Each drive wheel of a 320 kg floor robot needs a shaft that carries it and turns it. Distances run outward from the chassis rail's inner face.

- Gearbox: hollow output, bore 20 mm with a 6 mm keyway, from −47 to −6.
- Two ball bearings 25 × 47 × 12, at 1 to 13 and 25 to 37, with a loose spacer between their inner rings.
- A loose sleeve for the shaft seal follows, from 37 to 47.
- Wheel: bore 20 mm with a 6 mm keyway, hub from 47 to 83; then a 3 mm washer and an M16 lock nut 19.6 high.
- Torque 30 Nm, 60 at peak. The wheel carries up to 1,300 N, acting at 59.
- Wet floors with detergent.
- 600 a year.

One shaft, 153 mm long, is turned from C45 bar, gets two milled key seats and is zinc-plated.

A 30 mm collar ends at 1 and is the stop for everything outside it. The 25 mm bearing seat ends at 46, 1 mm short of the hub, so the nut clamps hub, sleeve, bearings and spacer against the collar and not the wheel against a shoulder. Inward, the collar stops 1 mm short of the gearbox's output, which therefore takes no clamping force.

Both 20 mm seats are turned to 19.97 to slide into their bores. At 60 Nm the shear beside a key seat, counted as a 16.5 mm shaft, is 16 × 60,000 / (π × 16.5³) ≈ 68 MPa. The wheel's load adds 1,300 × 13 / 785 ≈ 22 MPa of bending at the step.

The key seats are 25 mm long and 3.5 deep. The M16 thread runs from 86 to 108, behind a 13 mm relief.

The part in CadQuery (millimetres):

```python
"""Axle."""

import cadquery as cq

SHAFT, SEAT_D, COLLAR_D = 20, 25, 30
KEY_W = 6
KEY_L = 25
KEY_DEPTH = 3.5
BEARINGS_AT = (1, 25)
HUB_AT = 47
KEYS_AT = (-27, 64)
AXLE_THREAD = (16, 2, 86, 108)  # diameter, pitch, from, to
FACE_GAP = 1


def turned(profile):
    """Revolves a half section of (diameter, z) about z."""
    return (
        cq.Workplane("XZ")
        .polyline([(d / 2, z) for d, z in profile])
        .close()
        .revolve(360, (0, 0), (0, 1))
    )


def key_seat(z, width=KEY_W):
    """The pocket for a key in a shaft along z, on its +x side."""
    return (
        cq.Workplane("YZ", origin=(SHAFT / 2 - KEY_DEPTH, 0, z))
        .slot2D(KEY_L, width, 90)
        .extrude(SHAFT / 2 + KEY_DEPTH)
    )


fit, (thread, _, start, end) = SHAFT - 0.03, AXLE_THREAD
axle = turned([(0, -45), (fit - 2, -45), (fit, -44), (fit, FACE_GAP - 6), (COLLAR_D, FACE_GAP - 6),
               (COLLAR_D, BEARINGS_AT[0]), (SEAT_D, BEARINGS_AT[0]), (SEAT_D, HUB_AT - 2), (SEAT_D - 2, HUB_AT - 1),
               (fit, HUB_AT - 1), (fit, start - 6), (fit - 2, start - 5), (13, start - 5), (13, start),
               (thread, start), (thread, end - 1.5), (thread - 3, end), (0, end)])
for z in KEYS_AT:
    axle = axle.cut(key_seat(z))

result = axle
```
